One compound gear has to serve three places in a toy's two gear trains, so that we make one kind of piece instead of three.

Datum: the shaft's axis, and the inner of the two thrust faces that hold the gear.
- Shaft: 2.0 mm steel, fixed. The gear runs free on it.
- Room along the shaft: 5.15 between thrust faces in the tightest place. One of these is a spacer 4 across.
- Driven by: a 10-tooth pinion, module 0.5, 20°, shifted out by 0.35, centres 10.0, ratio 3:1.
- Drives: a 30-tooth wheel of the same module, shifted in by 0.35, centres 10.0. In the most loaded place its teeth start 3.05 from the datum and run past the far thrust face.

The worst tooth load is 5.3 N on the driving side, when an overload clutch slips. The gear turns at up to about 3,300 rpm, greased. The yearly need is 300,000.

Wheel and pinion are moulded together in acetal, which runs on a steel shaft with little friction and needs no bush.

The two ratios fix a 30-tooth wheel and a 10-tooth pinion. The pinion is shifted out by 0.35, because ten plain teeth would be badly undercut. The wheel is shifted in by as much, so both meshes stay on 10.0.

The pinion is 2.6 wide and meets its partner over 2.0 in the most loaded place. At 5.3 N its root bears 5.3/(2.0 x 0.5 x 0.3) = 18 MPa. Its root circle is 4.1 across and the bore 2.1, which leaves 1.0 of wall. The wheel has three times the pinion's radius, so its teeth carry a third of the load, and 1.8 is wide enough.

A hub, 3.9 across and 0.55 high, takes the thrust, so that the wheel's face doesn't rub on its neighbour. The whole gear is 4.95 long, with 0.2 of float. The gate lies in a dimple 0.5 deep in the wheel's face, where its stub touches nothing.

The model, in CadQuery:

```python
"""Reduction gear. The origin lies on the shaft's axis, in the wheel's face that bears the hub; the pinion points to +Z.
In the most loaded place the hub faces the brief's datum, which lies at z = -0.65 with the float shared evenly."""

from math import acos, cos, degrees, pi, radians, sin, tan
import cadquery as cq

CLOSE = 0.1  # play of the bore on its shaft, and at each thrust face; these sizes are held to 0.03
MODULE, PINION, WHEEL, SHIFT, BACKLASH, SHAFT_D = 0.5, 10, 30, 0.35, 0.12, 2
WHEEL_W = 1.8
PINION_W = 2.6
THRUST = 0.55
GATE_R = 4.6
GATE_SINK = 0.5


def step(angle, distance):
    return distance * cos(radians(angle)), distance * sin(radians(angle))


def teeth(plane, count, module=MODULE):
    """Involute teeth of 20 degrees; pinions are shifted out and wheels in."""
    shift, angle, pitch = SHIFT if count < 17 else -SHIFT, radians(20), module * count / 2
    base, root, tip = pitch * cos(angle), pitch - module * (1.25 - shift), pitch + module * (min(0.9, 1 - shift / 3) + shift)
    involute = lambda a: tan(a) - a
    half = lambda r: degrees((pi * module / 2 + 2 * shift * module * tan(angle) - BACKLASH / 2) / (2 * pitch) + involute(angle) - involute(acos(min(base / r, 1))))
    radii = [root, pitch - 0.1 * module, tip] if count > 17 else [root, base, (base + tip) / 2, tip]
    profile = plane
    for k in range(count):
        rise, fall = [[step(360 * k / count + side * half(r), r) for r in radii] for side in (-1, 1)]
        profile = profile.lineTo(*rise[0]) if k else profile.moveTo(*rise[0])
        if len(rise) > 3:
            profile = profile.lineTo(*rise[1])
        profile = profile.threePointArc(rise[-2], rise[-1]).lineTo(*fall[-1]).threePointArc(fall[-2], fall[-3])
        if len(fall) > 3:
            profile = profile.lineTo(*fall[0])
    return profile.close()


def compound_wheel(count=WHEEL, width=WHEEL_W, gate=GATE_R, hub=THRUST):
    wheel = teeth(cq.Workplane("XY"), count).extrude(width)
    wheel = wheel.union(cq.Workplane("XY").circle(3.9 / 2).extrude(-hub))
    return wheel.cut(cq.Workplane("XY").center(gate, 0).circle(2.4 / 2).extrude(GATE_SINK, taper=20))


def shaft_hole(length):
    return cq.Workplane("XY").circle((SHAFT_D + CLOSE) / 2).extrude(length, both=True)


pinion = teeth(cq.Workplane("XY", origin=(0, 0, WHEEL_W)), PINION).extrude(PINION_W)
gear = compound_wheel().union(pinion).cut(shaft_hole(5))

result = gear
```
